Holds the drive motor of a field robot upright above its floor and lets the drive belt be tensioned. Distances run forward from the motor's face.

- A bearing flange covers the motor's face: 60 x 60 x 5 mm with 5 mm corners, and a 34 mm nose that goes on to 24 mm. Four M5 bolts on a 47.14 mm square pass through it into the motor.
- Pulleys begin at 25 mm. Bolt heads must stay behind them.
- The belt runs at 32.5 or 49 mm and pulls straight down with 180 N.
- With the belt tight the motor's axis is 33.8 mm above the floor. It must be adjustable by at least 1 mm up and down without twisting.
- Under the 2.5 mm floor sheet a rail's slot runs crosswise, 6.5 mm ahead of the motor's face. It takes M5 nuts.
- Dusty surroundings.
- One a year.

The motor has to slide without twisting, so I mill a plate with a guiding pocket from 6061-T6, 12 mm thick. The pocket is 60.4 mm wide and 63.4 mm high: the flange has 0.2 mm play at each side and 3 mm of travel. Four bolt slots and the nose's slot have the same 3 mm. The pocket is 4.5 mm deep, leaving 7.5 mm under the bolt heads. The plate's front is then 12.5 mm from the motor's face, and washers and hexagon heads end at 17 mm, clear of the pulleys.

The plate is 80 mm wide and 73 mm high. At its foot, ears widen it to 112 mm, and two M5 screws 99 mm apart go down through them beside the motor. They stand in the middle of the thickness, over the rail's slot. With the belt in its outer position, tipping about the front edge pulls them with 180 × 36.5/6 = 1.1 kN together, which two M5 screws hold easily.

The part in OpenSCAD (millimetres):

```openscad
// Motor mount. Lies on its front with the pocket up, the middle of the nose's slot at the origin and its foot toward -y.
//
// z = 0 is the plate's back, 0.5 mm ahead of the motor's face; forward is -z.

$fn = 96;
eps = 0.01;

PROFILE = 30;
BOX_Z = 195;
CLEAR_5 = 5.5;
FLOOR_T = 2.5;
FLOOR_Z = BOX_Z + PROFILE;
DECK_Z = FLOOR_Z + FLOOR_T;
MOUNT_Z = 261;
MOTOR_SIDE = 60;
MOTOR_HOLES = 47.14;
TENSION = 3;
FLANGE_SIDE = MOTOR_SIDE;
FLANGE_R = 5;
FLANGE_SUNK = 4.5;
FLANGE_NOSE = 34;
MOUNT_T = 12;
MOUNT_W = 80;
MOUNT_H = 73;
MOUNT_EAR = [112, 10];
MOUNT_FEET = 49.5;

FOOT_R = 1;
INNER_R = 4.5;
TOP_R = 2;

MOUNT_AXIS = MOUNT_Z - DECK_Z;
ear = MOUNT_EAR[1] - MOUNT_AXIS;


module rounded(size, r) {
    offset(r = r)
        square([size[0] - 2 * r, size[1] - 2 * r], center = true);
}

// A slot along y, its length given between the centres of its ends.
module slot(length, d) {
    hull()
        for (j = [-1, 1])
            translate([0, j * length / 2])
                circle(d = d);
}

// Fills the corner at the origin, between +x and +y.
module inner_fillet(r) {
    difference() {
        translate([-eps, -eps])
            square(r + eps);
        translate([r, r])
            circle(r);
    }
}

module outline() {
    translate([0, MOUNT_EAR[1] / 2 - MOUNT_AXIS])
        rounded(MOUNT_EAR, FOOT_R);
    translate([0, MOUNT_H / 2 - MOUNT_AXIS])
        rounded([MOUNT_W, MOUNT_H], TOP_R);
    for (i = [0, 1])
        mirror([i, 0])
            translate([MOUNT_W / 2, ear])
                inner_fillet(INNER_R);
}

// The mount's pocket, in which the flange slides to tension the belt.
module flange_room() {
    rounded([FLANGE_SIDE + 0.4, FLANGE_SIDE + 0.4 + TENSION], FLANGE_R);
}

module mount() {
    difference() {
        translate([0, 0, -MOUNT_T])
            linear_extrude(MOUNT_T)
                difference() {
                    outline();
                    slot(TENSION, FLANGE_NOSE + 0.4);
                    for (i = [-1, 1], j = [-1, 1])
                        translate([i * MOTOR_HOLES / 2, j * MOTOR_HOLES / 2])
                            slot(TENSION, CLEAR_5);
                }

        translate([0, 0, -FLANGE_SUNK])
            linear_extrude(FLANGE_SUNK + eps)
                flange_room();

        // Screw holes up through the feet
        for (x = [-MOUNT_FEET, MOUNT_FEET])
            translate([x, -MOUNT_AXIS - eps, -MOUNT_T / 2])
                rotate([-90, 0, 0])
                    cylinder(d = CLEAR_5, h = MOUNT_EAR[1] + 2 * eps);
    }
}

mount();
```
